The ankle pivot of a leg brace is a threaded sleeve in a steel fork. We need the screw that clamps it to the fork's outer cheek.

Measure depth from the floor of the round recess in that cheek. The recess is 12 mm across and 1.5 deep, and its floor has a 9 mm hole. The sleeve's end stands in this hole, 0.2 mm below the floor. Its M5 x 0.8 thread runs right through, and its far end, 11.5 mm below the floor, faces the ankle and must stay clear.

The pivot's 3,280 N go from the sleeve into the cheeks. The screw only has to keep the sleeve drawn up. It is set with threadlocker, as walking could otherwise work it loose and let the sleeve slide out of the outer cheek. Trousers rub over the recess, so nothing may stand out. Clinics undo it with a flat screwdriver. It gets wet. 100 a year, one per brace.

A bought M5 cheese head is 8.5 mm across and would drop into the 9 mm hole, so this screw is made. Its head is 11.7 mm in diameter, which leaves a ring 1.35 mm wide on the recess's floor, and 1.5 mm thick, so it ends flush.

The load is clamping only. That allows 303 stainless, which turns easily and stands the wet.

The shank is 9 mm long. It stops 2.5 mm short of the sleeve's far end and still has 7.7 mm of thread. A relief of 3.8 mm diameter under the head lets the threading tool run out and the head seat flat. The slot is 1 mm wide and 0.8 deep, right across the head, and leaves 0.7 mm of metal under it. The rim is chamfered by 0.3 mm.

The model, in FreeCAD:

```python
"""Ankle screw."""

import FreeCAD as App
import Part
from FreeCAD import Vector

ANKLE_W = 32
ANKLE_SINK, ANKLE_SLOT = (12, 1.5), (1, 0.8)
ANKLE_THREAD, ANKLE_RELIEF, ANKLE_SCREW_L = (5, 0.8), (3.8, 1.3), 9


def turned(*profile):
    """A body of revolution about z from (r, z) corners."""
    points = [Vector(r, 0, z) for r, z in profile]
    face = Part.Face(Part.makePolygon(points + points[:1]))
    return face.revolve(Vector(0, 0, 0), Vector(0, 0, 1), 360)


def screw_profile(d, length, relief, head_d):
    """Thread and relief of a turned screw, from the tip up; the head seats on z = 0."""
    neck, run = relief
    return [(d / 2 - 0.5, -length), (d / 2, 0.5 - length), (d / 2, -run), (neck / 2, -run), (neck / 2, 0), (head_d / 2, 0)]


SLOTTED_R = ANKLE_SINK[0] / 2 - 0.15
SLOTTED_HEAD = [(SLOTTED_R, ANKLE_SINK[1] - 0.3), (SLOTTED_R - 0.3, ANKLE_SINK[1])]
ANKLE_SCREW_SHANK = screw_profile(ANKLE_THREAD[0], ANKLE_SCREW_L, ANKLE_RELIEF, 2 * SLOTTED_R)

screw = turned((0, -ANKLE_SCREW_L), *ANKLE_SCREW_SHANK, *SLOTTED_HEAD, (0, ANKLE_SINK[1]))
slot_w, slot_depth = ANKLE_SLOT
slot = Part.makeBox(ANKLE_W, slot_w, slot_depth, Vector(-ANKLE_W / 2, -slot_w / 2, ANKLE_SINK[1] - slot_depth))
screw = screw.cut(slot)

result = screw
Part.show(result)
```
